Twenty-four flat-backed magnets, each 15 mm wide, 9.9 mm long and 4 mm thick, have to be carried round inside a generator's 36-slot stator, in two rows of twelve with their backs 36.2 mm from the axis. The core that holds them must also close their magnetic path, and it is pressed against a shoulder on a knurled shaft seat 20.08 mm across and 20 mm long. Braking brings 9.5 N m, the inside of the case may sweat, the rotor should start without notchiness, and the maker can afford only one tool for this piece.

With 36 slots the magnets would lock every 10 degrees. Turning one row 5 degrees against the other makes their main detent torques cancel. One die stamps a single outline in M400-50A and turns the interlocked stack once at half height, so the step needs no second tool. Varnish keeps the sheets from rusting.

Each outline has twelve flats 15.4 mm wide, between ribs about 1 mm high. The ribs place the magnets and back up the glue, which braking loads with some 10 N a magnet. Because of the 5 degree step, each half's ribs stand in the way of the other half's magnets and serve as their end stops.

The 20 mm bore gives 0.08 mm of press on the knurl. Six 14 mm windows on a 45 mm circle take out about 0.14 kg and leave 6.7 mm of steel behind the magnets for the flux.

The model, in FreeCAD:

```python
"""Rotor core. One interlocked stack whose upper half is turned by SKEW; the ribs of each half are the end stops for the other's magnets."""

import FreeCAD as App
import Part
from FreeCAD import Vector

BORE_D = 82
STACK = 20
SLOTS = 36
POLES, AIR_GAP = 12, 0.8
MAGNET_W = 15
MAGNET_T = 4
MAGNET_PLAY = 0.4
ROTOR_D, WINDOWS, WINDOW_D, WINDOW_PCD = 76, 6, 14, 45
SKEW = 180 / SLOTS  # half a slot between the two rows of magnets cancels the first harmonic
SEAT_D = 20
MAGNET_SEAT = BORE_D / 2 - AIR_GAP - MAGNET_T

ORIGIN, Z = Vector(0, 0, 0), Vector(0, 0, 1)

halves = []
for way in (-1, 1):
    base = Vector(0, 0, min(0, way * STACK / 2))
    half = Part.makeCylinder(ROTOR_D / 2, STACK / 2, base)
    width = MAGNET_W + MAGNET_PLAY
    magnet = Part.makeBox(MAGNET_T, width, STACK / 2, base + Vector(MAGNET_SEAT, -width / 2, 0))
    window = Part.makeCylinder(WINDOW_D / 2, STACK / 2, base + Vector(WINDOW_PCD / 2, 0, 0))
    cuts = [magnet.rotated(ORIGIN, Z, i * 360 / POLES) for i in range(POLES)]
    cuts += [window.rotated(ORIGIN, Z, i * 360 / WINDOWS) for i in range(WINDOWS)]
    cuts.append(Part.makeCylinder(SEAT_D / 2, STACK / 2, base))
    half = half.cut(cuts)
    halves.append(half.rotated(ORIGIN, Z, way * SKEW / 2))

result = halves[0].fuse(halves[1])
Part.show(result)
```
